A glass code disc has to turn with a servo motor's shaft, at up to 6,000 rpm, and this hub carries it. Sizes in mm, z from the hub's foot.

- Shaft stub: 5.992 across, up to z 5.9, with a flat 2.6 from the axis centred at z 2.1. The hub stands on a 12 mm shim ring and must come off again for service.
- Disc: 26 across, bore 8, 1 thick, front face at z 5. It is pushed sideways until its track runs true on the turning shaft, and then glued.
- Ring magnet: 12 across, bore 8, 1 thick, with two poles across. It lies on the disc and is read by sensors behind it.
- Circuit board at z 8, which the hub must not touch when the shaft shifts by 0.14.
- Temperature to about 95 °C.
- Quantity: 100,000 a year.

The disc's face runs true only if its seat is square to the bore, and a pilot off centre would use up the disc's room to move, so all three are turned in one chucking. Brass C360 cuts cleanly, and being non-magnetic it does not short the ring magnet's poles through the pilot.

The 6.0 mm bore has 0.008 mm of play on the stub. An M2.5 set screw at z 2.1 bears on the flat and lets the hub come off. The body is 12 mm across, as wide as the shim, which gives the screw 3 mm of wall for its thread.

Under the disc the hub widens to a 15.6 mm flange, 0.8 mm thick, as a land for the glue. The pilot is 7.9 mm in the disc's 8 mm bore, so the disc can move 0.05 mm each way while it is centred.

The pilot continues to z 7.3 and guides the magnet too. It ends 0.7 mm short of the board, five times the shaft's shift.

The model, in FreeCAD:

```python
"""Encoder hub. Here z runs from the motor's mounting face, so the hub's foot lies at HUB_Z = 54.1."""

import FreeCAD as App
import Part
from FreeCAD import Vector

LEAD_IN = 0.3
STUB_D = 6
STUB_Z = 53.6
SHIM_T = 0.5
HUB_Z = STUB_Z + SHIM_T
HUB_D, HUB_FLANGE_D, HUB_FLANGE_T, HUB_END, SET_SCREW_Z = 12, 15.6, 0.8, HUB_Z + 7.3, HUB_Z + 2.1
DISC_Z = HUB_Z + 5
DISC_BORE = 8
HUB_PILOT_D = DISC_BORE - 0.1  # room to centre the code track on the running shaft, to 0.003, before its glue is cured


def half_section(*points):
    """A face of (radius, z) corners, to be revolved about z."""
    corners = [Vector(r, 0, z) for r, z in points]
    return Part.Face(Part.makePolygon(corners + corners[:1]))


HUB_OUTLINE = [(HUB_D / 2 - LEAD_IN, HUB_Z), (HUB_D / 2, HUB_Z + LEAD_IN), (HUB_D / 2, DISC_Z - HUB_FLANGE_T), (HUB_FLANGE_D / 2, DISC_Z - HUB_FLANGE_T),
               (HUB_FLANGE_D / 2, DISC_Z), (HUB_PILOT_D / 2, DISC_Z), (HUB_PILOT_D / 2, HUB_END - LEAD_IN), (HUB_PILOT_D / 2 - LEAD_IN, HUB_END)]

hub = half_section(*HUB_OUTLINE, (STUB_D / 2, HUB_END), (STUB_D / 2, HUB_Z + LEAD_IN), (STUB_D / 2 + LEAD_IN, HUB_Z)).revolve(Vector(0, 0, 0), Vector(0, 0, 1), 360)
hub = hub.cut(Part.makeCylinder(2.5 / 2, HUB_D, Vector(0, 0, SET_SCREW_Z), Vector(0, 1, 0)))

result = hub
Part.show(result)
```
